The steel bowl of a food cutter is carried to the sink full, wet and greasy, by a handle on each side. Design that handle.

Datum: the bowl's axis and underside. The wall is 1.2 mm stainless, 125.2 mm in outside radius at a height of 118 mm, opening upwards by 0.7°. The rim's flange reaches 134 mm radius with its underside at about 198 mm, and the lid overhangs it slightly. Below, in the middle of the same side, a latch needs the wall free up to a height of 50 mm. Nothing may reach further than 180 mm from the axis.

People also lift the whole machine by these, so take 200 N upwards on each. Four fingers must fit, and no corner may hold food. Hot water and strong detergent. That makes 4,000 a year.

An open loop of round rod has no pockets of its own, and a wire bender makes it in one go. I use 304, 7 mm, welded to the wall all round each leg. The seam must fill the narrow grooves beside the rod and the wedge where it bends away from the wall, or they hold food.

Two legs, 100 mm apart, lie upright against the bowl from a height of 118 mm, well above the latch. Each touches the wall along about 23 mm, which spreads the load into thin sheet. Then the rod leans out by 38 mm while it rises 25 mm, and crosses over. That leaves 93 mm between the legs for four fingers and about 28 mm behind the bar. The bar stays some 18 mm under the rim and ends 161 mm from the axis.

With 200 N on the bar, each leg carries 100 N at 38 mm: 3,800 / 33.7 = 113 MPa, about half of what 304 yields at. All bends have an 18 mm radius, so the bender needs one tool and the rod doesn't flatten.

The model, in FreeCAD:

```python
"""Handle. The origin lies midway between the centres of the legs' feet: 118.6 mm from the bowl's axis and 118 mm above its underside. x points away from the bowl, and z runs up along the wall, which leans out by 0.7 degrees."""

import math

import FreeCAD as App
import Part
from FreeCAD import Vector

HANDLE_D = 7
HANDLE_SPAN = 100
HANDLE_LEG = 33
HANDLE_OUT = 38
HANDLE_RISE = 25
HANDLE_R = 18
HANDLE_PATH = [
    Vector(x, side * HANDLE_SPAN / 2, z)
    for side in (-1, 1)
    for x, z in [(0, 0), (0, HANDLE_LEG), (HANDLE_OUT, HANDLE_LEG + HANDLE_RISE)][::-side]
]

edges = []
start = HANDLE_PATH[0]
for before, corner, after in zip(HANDLE_PATH, HANDLE_PATH[1:], HANDLE_PATH[2:]):
    back = (before - corner).normalize()
    ahead = (after - corner).normalize()
    half = back.getAngle(ahead) / 2
    setback = HANDLE_R / math.tan(half)
    arc_start = corner + back * setback
    arc_middle = corner + (back + ahead).normalize() * (HANDLE_R / math.sin(half) - HANDLE_R)
    arc_end = corner + ahead * setback
    edges.append(Part.LineSegment(start, arc_start).toShape())
    edges.append(Part.Arc(arc_start, arc_middle, arc_end).toShape())
    start = arc_end
edges.append(Part.LineSegment(start, HANDLE_PATH[-1]).toShape())
path = Part.Wire(edges)

profile = Part.Wire([Part.makeCircle(HANDLE_D / 2, HANDLE_PATH[0])])
result = path.makePipeShell([profile], True, False)
Part.show(result)
```
